Each finger of a prosthetic hand has a black core that carries the load, and light covers that give it a round, clean look. This one closes the +Y side of the outer segment, between middle joint and fingertip.

Datum: the joint's axis is x = 0; x runs to the fingertip, z to the finger's back.

- The finger's outside has a radius of 8.7 mm at the joint, 8.8 at x = 14 and 8.6 at x = 28. The cover continues it.
- The core under it is round, 1.3 mm below that surface, with a flat side at y = 7.
- A black stripe of the core, out to y = 1.2, must stay visible on back and palm side.
- The recess starts at x = 9.3 on the palm side and slants toward the joint, to about x = 3.3 at the back. It ends near x = 27.
- The core has a 1.6 mm pilot hole along Y at x = 20, z = 0.
- It sees only light grip pressure and must come off for repair. 160 a year.

This is a thin half shell with no load to speak of, and its finish matters most. I sinter it in PA12, sand it and paint it white. Even 160 a year would not repay a mould.

The wall is 1.2 mm where the core is round, which leaves 0.1 mm for paint and print error. At the side it thickens to 1.8 mm and sits on the core's flat, so it can't roll round the finger. That is also where the single 2 mm countersunk screw goes, at x = 20: the thicker wall takes the whole cone of the head.

The edge stops at y = 1.3, just off the stripe, and the ends stay 0.1 mm inside the recess. The slanted rear edge follows the recess, which keeps the cover from turning about its one screw.

CAD program (FreeCAD, mm):

```python
"""Middle cover."""

import FreeCAD as App
import Part
from FreeCAD import Vector

FAR = 300
SEAT = 0.1
PIN = 2
CLEAR = 2.3
HEAD = 4
MIDDLE_L = 28
JOINT_R = 8.7
RING_R = 8.6
COVER_T = 1.2
STRIPE = 1.2
FLAT = 7
COVER_SCREW_X = 20


def across(corners, y0, y1):
    """Extrudes a sketch of (x, z)."""
    points = [Vector(x, y0, z) for x, z in corners]
    face = Part.Face(Part.makePolygon(points + points[:1]))
    return face.extrude(Vector(0, y1 - y0, 0))


def countersink(shape, point, out, depth, room=2):
    """Cuts the seat of a screw; out points out of the work."""
    shape = shape.cut(Part.makeCylinder(CLEAR / 2, depth, point - out * depth, out))
    shape = shape.cut(Part.makeCone(PIN / 2, HEAD / 2, 1, point - out, out))
    return shape.cut(Part.makeCylinder(HEAD / 2 + SEAT, room, point, out))


def spindle(stations, less=0):
    """A body of revolution about X through (x, radius)."""
    points = [Vector(x, 0, r - less) for x, r in stations]
    a, b = points[0], points[-1]
    curve = Part.BSplineCurve()
    curve.interpolate(Points=points, InitialTangent=Vector(1, 0, 0), FinalTangent=Vector(1, 0, 0))
    rest = Part.makePolygon([b, Vector(b.x, 0, 0), Vector(a.x, 0, 0), a])
    half = Part.Face(Part.Wire([curve.toShape()] + rest.Edges))
    return half.revolve(Vector(0, 0, 0), Vector(1, 0, 0), 360)


OUTER_SCREW = Vector(COVER_SCREW_X, RING_R - 0.2, 0)
MIDDLE_SKIN = [(0, JOINT_R), (MIDDLE_L / 2, JOINT_R + 0.1), (MIDDLE_L, RING_R)]


def cover_room(skin, profile):
    """What the half cover takes of a segment."""
    core = spindle(skin, COVER_T)
    core = core.common(Part.makeBox(2 * FAR, 2 * FLAT, 2 * FAR, Vector(-FAR, -FLAT, -FAR)))
    return across(profile, STRIPE + SEAT, 12).cut(core)


def middle_cover_room():
    end = MIDDLE_L - 0.5
    return cover_room(MIDDLE_SKIN, [(2, 10), (9.4, 3), (9.4, -10), (end - 1.5, -10), (end + 0.3, 10)])


cover = spindle(MIDDLE_SKIN).common(middle_cover_room())
cover = countersink(cover, OUTER_SCREW, Vector(0, 1, 0), 3)

result = cover
Part.show(result)
```
